Design the floor of a pupil-built desk robot. Measure (right, forward) in mm from the point under the axle's middle.

Two side walls, 3 mm thick with inner faces 60 apart, take its tabs at -20 to -14 and 38 to 48 forward. Separate ties set their spacing. Everything else bolts on with M3: a ball caster at (±13, 44), circuit-board posts at (±8, 20) and (±24.5, 57.5), and a marker cage centred at (0, -41) with posts on a 23.5 circle at 30°, 150° and 270°. The cage's lowest ring lies on the floor and has a 14.5 bore for the marker's nose.

Pliers must reach M2 nuts from below, 2.5 to 4.1 in from each wall at -8.75 forward. Three servo plugs, together 12 wide and 8 long, pass up through the floor at (0, 57.5). A hand may press 50 N down on the cage while the body is held. 3,000 a year.

One flat plate does all of this, laser cut from 3 mm acrylic. The body is 59.7 wide, 0.15 short of each wall, so the ties set the spacing. The tabs reach the walls' outer faces and have 0.5 mm lead-ins for assembly by hand.

Behind the rear tabs it narrows into a tail that tapers from 39 to 20 mm and ends 15 mm behind the marker's centre. With the body held, 50 N acts 19.5 mm behind the root: 975/(39 x 3²/6) = 17 MPa, about a quarter of acrylic's strength. The root corners have 9 mm fillets.

The marker's hole is 15.1 mm, wider than the ring above it, so the nose finds no ledge on its way down. Notches 6 deep and 8 long in both edges let pliers at the nuts, and a 17 x 9.5 notch in the front edge passes the plugs.

The part in CadQuery (millimetres):

```python
"""Base."""

from math import cos, radians, sin
import cadquery as cq

SHEET = 3  # extruded acrylic to ISO 7823-2, 2.85 to 3.15
SHOULDER_GAP = 0.15  # at each side of a cross plate, so that the standoffs alone set the width
TAB_LEAD = 0.5
M3_HOLE = 3.3
TIE = 60
INSIDE = TIE / 2
OUTSIDE = INSIDE + SHEET
BASE_REAR, BASE_FRONT = -21.5, 63
BASE_TABS = [(-20, -14), (38, 48)]
NUT_NOTCH_Y, NUT_NOTCH = -7.5, (6, 8)  # lets pliers reach the wheel servos' rear nuts from below
PLUG_NOTCH = (17, 9.5)  # under the servo plugs
TAIL_END, TAIL_END_W, TAIL_ROOT_W = -56, 20, 39
TAIL_ROOT_R, CORNER_R = 9, 2
MARKER_NOSE = 13.5
PEN_Y = -41
LOWER_BORE = MARKER_NOSE + 1
TAIL_BORE = LOWER_BORE + 0.6  # wider than the ring above it, so that the nose finds no ledge
POST_CIRCLE = 23.5
POSTS = [(POST_CIRCLE / 2 * cos(radians(a)), POST_CIRCLE / 2 * sin(radians(a))) for a in (30, 150, 270)]
CASTER_Y = 44
CASTER_PITCH = 26
FRONT_ROW = 57.5  # the circuit board's front posts, in line with the servo plugs
BOARD_SCREWS = [(-24.5, FRONT_ROW), (24.5, FRONT_ROW)]
HOLDER_Y = 20
HOLDER_SCREW_X = 8
HOLDER_SCREWS = [(-HOLDER_SCREW_X, HOLDER_Y), (HOLDER_SCREW_X, HOLDER_Y)]  # the circuit board's rear posts
BOARD_POSTS = BOARD_SCREWS + HOLDER_SCREWS


def tabbed(rear, front, tabs, tip=OUTSIDE, gap=SHOULDER_GAP):
    """A cross plate from rear to front, with tabs on both sides that have a lead-in."""
    plate = (
        cq.Workplane("XY")
        .center(0, (rear + front) / 2)
        .rect(2 * (tip - SHEET - gap), front - rear)
        .extrude(SHEET)
    )
    for start, end in tabs:
        plate = plate.union(
            cq.Workplane("XY")
            .center(0, (start + end) / 2)
            .rect(2 * tip, end - start)
            .extrude(SHEET)
            .edges("|Z")
            .chamfer(TAB_LEAD)
        )
    return plate


def notch(at, across, along):
    """A notch with round corners, centred on an edge."""
    return (
        cq.Workplane("XY")
        .center(*at)
        .rect(across, along)
        .extrude(SHEET)
        .edges("|Z")
        .fillet(CORNER_R)
    )


tail = (
    cq.Workplane("XY")
    .polyline([
        (-TAIL_END_W / 2, TAIL_END),
        (TAIL_END_W / 2, TAIL_END),
        (TAIL_ROOT_W / 2, BASE_REAR),
        (-TAIL_ROOT_W / 2, BASE_REAR),
    ])
    .close()
    .extrude(SHEET)
)

base = (
    tabbed(BASE_REAR, BASE_FRONT, BASE_TABS)
    .union(tail)
    .edges("|Z")
    .edges(cq.selectors.BoxSelector(
        (-TAIL_ROOT_W / 2 - 1, BASE_REAR - 0.5, -1),
        (TAIL_ROOT_W / 2 + 1, BASE_REAR + 0.5, SHEET + 1),
    ))
    .fillet(TAIL_ROOT_R)
    .edges("|Z and (<Y or >Y)")
    .fillet(CORNER_R)
)

for x in (-INSIDE, INSIDE):
    base = base.cut(notch((x, NUT_NOTCH_Y), 2 * NUT_NOTCH[0], NUT_NOTCH[1]))
base = base.cut(notch((0, BASE_FRONT), PLUG_NOTCH[0], 2 * PLUG_NOTCH[1]))

screw_holes = (
    cq.Workplane("XY")
    .pushPoints(
        BOARD_POSTS
        + [(x, PEN_Y + y) for x, y in POSTS]
        + [(-CASTER_PITCH / 2, CASTER_Y), (CASTER_PITCH / 2, CASTER_Y)]
    )
    .circle(M3_HOLE / 2)
    .extrude(SHEET)
)
pen_bore = cq.Workplane("XY").center(0, PEN_Y).circle(TAIL_BORE / 2).extrude(SHEET)

result = base.cut(screw_holes).cut(pen_bore)
```
